- Closes the underside of a tracked toy robot and carries its line sensors.
- 2,000 needed a year.
- Datum: middle of the plate's upper face, y forward.
- Hangs from four posts with M2.5 threads at (±25.5, -58.5) and (±32, 23).
- Sensor board above it, on M2.5 screws at (±38, 58.5). Five infrared sensors, each 10.2 x 5.8 mm, look down at x = 0, ±13.5 and ±27, y = 58.5.
- The box above is 95 x 133 mm; its walls end 1.5 mm above the datum face. Tracks run beyond x = ±54.
- Worst load: the car sits on a step by its front edge while a child leans on it, 47 N upward.
- Slides over carpet and mat edges; handled by children.

The hard case is the front edge, which reaches 44 mm beyond the front posts. With 2 mm of 5052-H32 aluminium, 47 N there gives 47 × 44 / 59.5 = 35 MPa across the line of the post holes. The edge rises about 0.9 mm, counting the bend between front and rear posts, so it doesn't reach the box walls.

A flat laser-cut plate is enough, with no bends. It measures 95 x 134 mm, so it covers the box and stays 6 mm or more from the tracks. Corners are rounded to 3 mm for hands and carpet.

Each sensor gets its own window of 11.2 x 7 mm, which leaves 0.5 mm or more along its sides and 0.36 mm at its corners, where the window is rounded to 1 mm. One long opening would be simpler, but the 2.3 mm bars between windows support the middle of the front strip, which is only 5 mm wide. The six screw holes are 2.9 mm, loose enough for posts that stand slightly off. Tumbling takes off the burrs, and the plate is anodised.

The part in FreeCAD (millimetres):

```python
"""Bottom plate. Its underside lies on z = 0, so the brief's datum face is at z = 2."""

import FreeCAD as App
import Part
from FreeCAD import Vector

SIDES = (-1, 1)  # left, right
SHEET = 2  # thickness
CLEAR_M25 = 2.9
PLATE_W, PLATE_L, PLATE_R = 95, 134, 3
BOARD_HOLES = [(s * x, y) for x, y in ((25.5, -58.5), (32, 23)) for s in SIDES]
LINE_Y = 58.5
LINE_HOLES = [(s * 38, LINE_Y) for s in SIDES]
LINE_EYES = [(k * 13.5, LINE_Y) for k in range(-2, 3)]
LINE_WINDOW = (11.2, 7)


def rounded_box(width, length, radius, x=0, y=0):
    """Box of sheet thickness, centred on x, y, with rounded upright edges."""
    box = Part.makeBox(width, length, SHEET, Vector(x - width / 2, y - length / 2, 0))
    upright = [e for e in box.Edges if e.BoundBox.ZLength > SHEET / 2]
    return box.makeFillet(radius, upright)


plate = rounded_box(PLATE_W, PLATE_L, PLATE_R)
holes = [
    Part.makeCylinder(CLEAR_M25 / 2, SHEET, Vector(x, y, 0))
    for x, y in BOARD_HOLES + LINE_HOLES
]
windows = [rounded_box(*LINE_WINDOW, 1, x, y) for x, y in LINE_EYES]

result = plate.cut(holes + windows)
Part.show(result)
```
